Behind an opening in the back of a robot's base sits its battery, and this part closes that opening against hands, dust and kicks, flush with a moulded skin that curves both ways. The opening is 176 by 80 mm with 8 mm corners, in a 3 mm wall, and has a step round it, 4 mm wide and 1.4 mm below the skin; from its centre, two spacers with M4 threads end 75.5 mm to each side and 12 mm up, about 30 mm inside the skin. Staff open it with a hex key to change the battery, in dry shops, and 1,000 are needed a year.

A skin curved both ways calls for a moulding, here in ABS with a 3 mm wall, gated at the lower edge where the mark shows least.

The door has two steps of its own. A rim 1.2 mm thick lies in the opening's step, with 0.2 mm under it and 0.4 mm round its edge, so the outside stays flush. Behind it the full wall drops into the opening, again with 0.4 mm all round.

The spacers end about 30 mm inside the skin. Two tapered wells therefore run in from the face, 9 mm across at their floors, and bring the wall down onto the spacers. The floors are 3 mm thick with 4.5 mm holes. The screws clamp solid material, and their heads sit about 25 mm deep, out of the way of shoes. If each well met the inside of the wall and its own floor in sharp corners, and the thin rim's underside met the full wall in another, a kick could start a crack in the ABS there. These corners therefore have radii: 1.5 mm where the wells meet the wall, 0.5 mm at their floors, which still clears a 7.6 mm screw head, and 0.3 mm under the rim, which stays within the 0.4 mm gap to the opening.

The model, in CadQuery:

```python
"""Battery door, drawn where it sits in the robot.

The origin is on the floor under the robot's middle; x points to the back and z up.
The opening's centre lies at y = 0, z = 146, and about x = 180 on the skin. The skirt is the moulded skin round the base.
"""

import math
import cadquery as cq

SIDES = (1, -1)
CLEAR = {2.2: 2.5, 2.9: 3.4, 3: 3.4, 3.5: 4, 4: 4.5, 5: 5.5, 6: 6.6, 10: 11}  # clearance holes by screw
WALL = 3
DRAFT = 0.7
CORNER_R, FLOOR_R, UNDER_RIM_R = WALL / 2, 0.5, 0.3  # inside corners: wells to wall, at the wells' floors, and under the thin rim
WELL_D = 9
REBATE = 1.4
SKIRT_Z = 58.5
SLOT_Z = 212
SKIRT_ROWS = [(SKIRT_Z, -188, 188, 187, 3.1), (110, -185, 185, 184, 3.1), (165, -177, 177, 176, 3.1), (196, -170, 169, 169, 3.1), (207, -166, 165, 165, 3.1), (SLOT_Z, -160, 159, 159, 3.1)]
DOOR_Z, DOOR_W, DOOR_H, DOOR_R, DOOR_RIM, DOOR_GAP = 146, 176, 80, 8, 4, 0.4  # battery door in the skirt's back
SHEET = 3
BATTERY_L = 152
BATTERY_W = 134
BATTERY_PLAY = 0.5
POST_S = 16
DOOR_POST = 65
BAR_X, BAR_Y, BAR_Z = BATTERY_L / 2 + BATTERY_PLAY, (BATTERY_W + POST_S) / 2 + BATTERY_PLAY, 158  # the spacers, DOOR_POST long, stand at BAR_Y and BAR_Z on a bar behind the battery, which is SHEET thick and starts at BAR_X


def recessed(solid, recesses, radius):
    """A body less its recesses, with round corners where they break its surface."""
    low, high = DOOR_Z - DOOR_H / 2 - DOOR_RIM, DOOR_Z + DOOR_H / 2 + DOOR_RIM
    return (
        solid.cut(recesses)
        .edges("%BSPLINE")
        .filter(lambda e: e.BoundingBox().zmin > low and e.BoundingBox().zmax < high)
        .fillet(radius)
    )


def eased(rows, count):
    """Rows at even steps, on curves that pass through the given ones and never overshoot them."""
    steps = [math.hypot(b[0] - a[0], max(abs(v - u) for u, v in zip(a[1:4], b[1:4]))) for a, b in zip(rows, rows[1:])]
    rates = [[(v - u) / h for u, v in zip(a, b)] for a, b, h in zip(rows, rows[1:], steps)]
    slopes = [rates[0], *([2 * p * q / (p + q) if p * q > 0 else 0 for p, q in zip(a, b)] for a, b in zip(rates, rates[1:])), rates[-1]]
    out = []
    for i in range(count):
        s, k = i * sum(steps) / (count - 1), 0
        while k < len(steps) - 1 and s > steps[k]:
            s, k = s - steps[k], k + 1
        t, h = s / steps[k], steps[k]
        out.append([(1 + 2 * t) * (1 - t) ** 2 * a + t * (1 - t) ** 2 * h * p + t * t * (3 - 2 * t) * b + t * t * (t - 1) * h * q for a, b, p, q in zip(rows[k], rows[k + 1], slopes[k], slopes[k + 1])])
    return out


def between(curve, x):
    """The height of a chain of points at x."""
    k = min(max(sum(p[0] <= x for p in curve), 1), len(curve) - 1)
    (x0, y0), (x1, y1) = curve[k - 1][:2], curve[k][:2]
    return y0 + (y1 - y0) * (x - x0) / (x1 - x0)


def sunk(rows, depth, count):
    """Rows of the surface that lies at a depth under the skin. The top is closed; the open bottom runs 1 further."""
    fine, curves = eased(rows, 8 * count - 7), []
    for column, inward in ((1, 1), (2, -1), (3, -1)):
        leans = [math.atan2(b[column] - a[column], b[0] - a[0]) for a, b in zip([fine[0], *fine], [*fine[1:], fine[-1]])]
        curves.append([(r[0] - inward * depth * math.sin(a), r[column] + inward * depth * math.cos(a)) for r, a in zip(fine, leans)])
    first = rows[0][0] - (1 if depth else 0)
    last = rows[-1][0] - depth
    levels = [p[0] for p in curves[2][::8]]
    levels = [first + (z - levels[0]) * (last - first) / (levels[-1] - levels[0]) for z in levels]
    return [(z, *(between(c, z) for c in curves), r[4]) for z, r in zip(levels, fine[::8])]


def girth(x0, x1, half, n):
    """24 points round a section, from its back by its +y side."""
    mid, points = (x0 + x1) / 2, []
    for k in range(24):
        c, s = math.cos(k * math.pi / 12), math.sin(k * math.pi / 12)
        r = (abs(c) ** n + abs(s) ** n) ** (-1 / n)
        points.append((mid + c * r * (x1 - mid if c > 0 else mid - x0), half * s * r))
    return points


def ring(row):
    z, x0, x1, half, n = row
    points = [cq.Vector(x, y, z) for x, y in girth(x0, x1, half, n)]
    return cq.Wire.assembleEdges([cq.Edge.makeSpline(points, periodic=True, parameters=list(range(len(points) + 1)))])


def skirt_body(depth):
    """The smooth solid through the skirt's rows, at a depth under its skin."""
    return cq.Workplane(obj=cq.Solid.makeLoft([ring(row) for row in sunk(SKIRT_ROWS, depth, 24)]))


def doorway(grow):
    """The battery door's opening, carried out through the skirt's back."""
    return (
        cq.Workplane("YZ", origin=(BAR_X + DOOR_POST - 10, 0, DOOR_Z))
        .rect(DOOR_W + 2 * grow, DOOR_H + 2 * grow)
        .extrude(120)
        .edges("|X")
        .fillet(DOOR_R + grow)
    )


SEAT_X = BAR_X + SHEET + DOOR_POST + WALL


def door_wells(depth):
    """Drafted recesses that open to the back from their floors at the seats, taken at a depth under their skin."""
    r, length = WELL_D / 2 + depth, 190
    cones = [
        cq.Solid.makeCone(
            r,
            r + length * math.tan(math.radians(DRAFT)),
            length,
            cq.Vector(SEAT_X - depth, side * BAR_Y, BAR_Z),
            cq.Vector(1, 0, 0),
        )
        for side in SIDES
    ]
    return cq.Workplane(obj=cq.Compound.makeCompound(cones))


screw_holes = (
    cq.Workplane("YZ", origin=(SEAT_X + 1, 0, BAR_Z))
    .pushPoints([(side * BAR_Y, 0) for side in SIDES])
    .circle(CLEAR[4] / 2)
    .extrude(-(WALL + 2))
)

door = (
    skirt_body(0)
    .intersect(doorway(DOOR_RIM - DOOR_GAP))
    .cut(recessed(skirt_body(REBATE - 0.2), doorway(-DOOR_GAP), UNDER_RIM_R))
    .cut(recessed(skirt_body(WALL), door_wells(WALL), CORNER_R))
    .cut(door_wells(0).edges("<X").fillet(FLOOR_R))
    .cut(screw_holes)
)

result = door
```
